In a drone's direct-drive motor this shaft carries the rotor in two 6003 bearings (17 x 35 x 10 mm). From the underside of the lower bearing, the bearings lie at 0 to 10 mm and 32 to 42 mm, with a loose spacer between their inner rings. The housing also ends at 42 mm. The rotor's bell seats at 51 mm with a 5 mm centre plate, and the propeller hub sits on that. Both have a 12 mm centre hole, and four M5 screws on a 20 x 34 mm rectangle clamp them down. A 22 mm washer with an M6 screw closes the lower end. Thrust pulls upward with 235 N in hover and 590 N at most. Motor torque goes straight from bell to hub. Spray and water fall on the motor. We need 1,600 a year.

No drive torque passes through the shaft, so ordinary 303 stainless is strong enough. It turns well and stands the spray. It is turned from both ends, and the journal is ground.

The journal is 17.008 mm, a light press in the bearings. A 22 mm shoulder bears on the upper inner ring, and a groove below it lets the grinding wheel run out. The shaft ends 0.3 mm inside the lower bearing, so the washer clamps rings and spacer against the shoulder and not against the shaft. At 590 N the M6 thread sees about 29 MPa.

The flange is 50 mm across and 7 mm thick, tapped for the four M5 screws. It overhangs the 35 mm bearing with a 2 mm gap, which keeps falling water off the seal. Above it an 11.96 mm spigot, 11 mm long, centres both bell and hub.

The part in CadQuery (millimetres):

```python
"""Rotor shaft. z points up along its axis, and the underside of the lower bearing lies at z = 39."""

import cadquery as cq

RELIEF_W = 2
RELIEF_DEPTH = 0.3
PITCH = {6: 1}
STATOR_Z = (56, 81)
SHAFT_D = 17
BEARING_Z = (39, 71)
SHAFT_FLANGE_Z, SPIGOT_D, HUB_SCREW = (83, 90), 12, (10, 17)
BOTH = (1, -1)

HUB_SCREWS = [(a * HUB_SCREW[0], b * HUB_SCREW[1]) for a in BOTH for b in BOTH]
JOURNAL_R = SHAFT_D / 2 + 0.004     # k5
SHAFT_PROFILE = [
    (0, BEARING_Z[0] + 0.3),
    (JOURNAL_R - 0.5, BEARING_Z[0] + 0.3),
    (JOURNAL_R, BEARING_Z[0] + 1.2),
    (JOURNAL_R, STATOR_Z[1] - RELIEF_W),
    (JOURNAL_R - RELIEF_DEPTH, STATOR_Z[1] - RELIEF_W),
    (JOURNAL_R - RELIEF_DEPTH, STATOR_Z[1]),
    (11, STATOR_Z[1]),
    (11, SHAFT_FLANGE_Z[0]),
    (25, SHAFT_FLANGE_Z[0]),
    (25, SHAFT_FLANGE_Z[1]),
    (SPIGOT_D / 2 - 0.02, SHAFT_FLANGE_Z[1]),
    (SPIGOT_D / 2 - 0.02, 100),
    (SPIGOT_D / 2 - 0.6, 101),
    (0, 101),
]

# Tapped bore in the lower end: thread, then the drill under it with its point
END_D, END_DEPTH = 6, 12
PILOT_D, PILOT_DEPTH = END_D - PITCH[END_D], END_DEPTH + 2 * PITCH[END_D]
end_bore = (
    cq.Workplane("XZ", origin=(0, 0, BEARING_Z[0] + 0.3))
    .polyline([
        (0, -0.5),
        (END_D / 2, -0.5),
        (END_D / 2, END_DEPTH),
        (PILOT_D / 2, END_DEPTH),
        (PILOT_D / 2, PILOT_DEPTH),
        (0, PILOT_DEPTH + 0.3 * PILOT_D),
    ])
    .close()
    .revolve(360, (0, 0, 0), (0, 1, 0))
)

# M5 hub screws, threaded right through the flange
hub_threads = (
    cq.Workplane("XY", origin=(0, 0, SHAFT_FLANGE_Z[1]))
    .pushPoints(HUB_SCREWS)
    .circle(5 / 2)
    .extrude(-9)
)

shaft = (
    cq.Workplane("XZ")
    .polyline(SHAFT_PROFILE)
    .close()
    .revolve(360, (0, 0, 0), (0, 1, 0))
    .cut(end_bore)
    .cut(hub_threads)
)

result = shaft
```
